The free end of a gauge's pressure tube needs closing, and the same piece must pull the link to the movement.

The tube is flat bronze, 20 x 6 mm outside with round ends, and is soft soldered into this part. Take the tube's end face and centre as datum.

- The link turns on a shouldered M2 screw, 7 mm beyond the tube's end on its centreline. The screw enters from the back. Its 3.4 mm shoulder must seat on a face 9.2 mm in front of the tube's centre. Between shoulder and thread is a plain neck, 2 mm in diameter and 0.4 mm long.
- The link's eye is 6.5 mm across and lies just behind that face; it must swing freely.
- In front, the dial is 16.2 mm from the tube's centre.

Pressure reaches 0.52 MPa, air or water, up to 60 °C. The link pulls with about 2 N at most. Quantity: 20,000 a year.

One leg has to close the tube and another, at right angles, has to carry the pin. That is a slice of brass angle: 3 mm thick, sawn 9 mm wide, with legs of 25 and 12 mm. Sawn stock needs no tool of its own, and C360 cuts and solders well.

A round-ended pocket, 2 mm deep with a 0.1 mm solder gap, takes the tube and leaves a 1 mm floor. At 0.52 MPa the tube's 112 mm² pushes with 58 N. The solder lap of 94 mm² sees 0.6 MPa.

The short leg's back face is the screw's seat. Its M2 hole is countersunk to make room for the unthreaded neck under the screw's shoulder. At 90°, a countersink of 2.6 mm would take the 2 mm neck only 0.3 mm deep, and the shoulder would stand 0.1 mm off its seat. So the countersink is 2.9 mm: that takes 0.45 mm of neck and leaves the shoulder a ring 0.25 mm wide to sit on. The hole lies 6 mm from the long leg, so the link's eye has 2.75 mm to swing in.

The model, in CadQuery:

```python
"""Tip cap. The tube bottoms in a pocket of the long leg; the short leg, along x, is the link's lug.

The origin lies on the cap's front face, at the side where the tube enters, and z points to the gauge's back.
The centre of the tube's end face is at (2, 0, 12.2).
"""

import cadquery as cq

STEM_Z = 19
TUBE_W = 6
TUBE_H = 20
SOLDER_GAP = 0.1
CAP_H, CAP_LUG, CAP_T, CAP_W = 25, 12, 3, 9  # a slice of brass angle
CAP_LAP, TIP_REACH = 2, 7
CAP_SINK_D = 2.9  # room for the link screw's plain neck, so that its shoulder seats
SECTOR_Z = 28.2
PIN_D = 2
CAP_TOP = SECTOR_Z + CAP_T

pocket = (
    cq.Workplane("YZ")
    .center(0, CAP_TOP - STEM_Z)
    .slot2D(TUBE_H + 2 * SOLDER_GAP, TUBE_W + 2 * SOLDER_GAP, 90)
    .extrude(CAP_LAP)
)

cap = (
    cq.Workplane("XZ")
    .polyline([(0, 0), (CAP_LUG, 0), (CAP_LUG, CAP_T), (CAP_T, CAP_T), (CAP_T, CAP_H), (0, CAP_H)])
    .close()
    .extrude(CAP_W / 2, both=True)
    .cut(pocket)
    .copyWorkplane(cq.Workplane("XY", origin=(0, 0, CAP_T)))
    .pushPoints([(CAP_LAP + TIP_REACH, 0)])
    .cskHole(PIN_D, CAP_SINK_D, 90)
)

result = cap
```
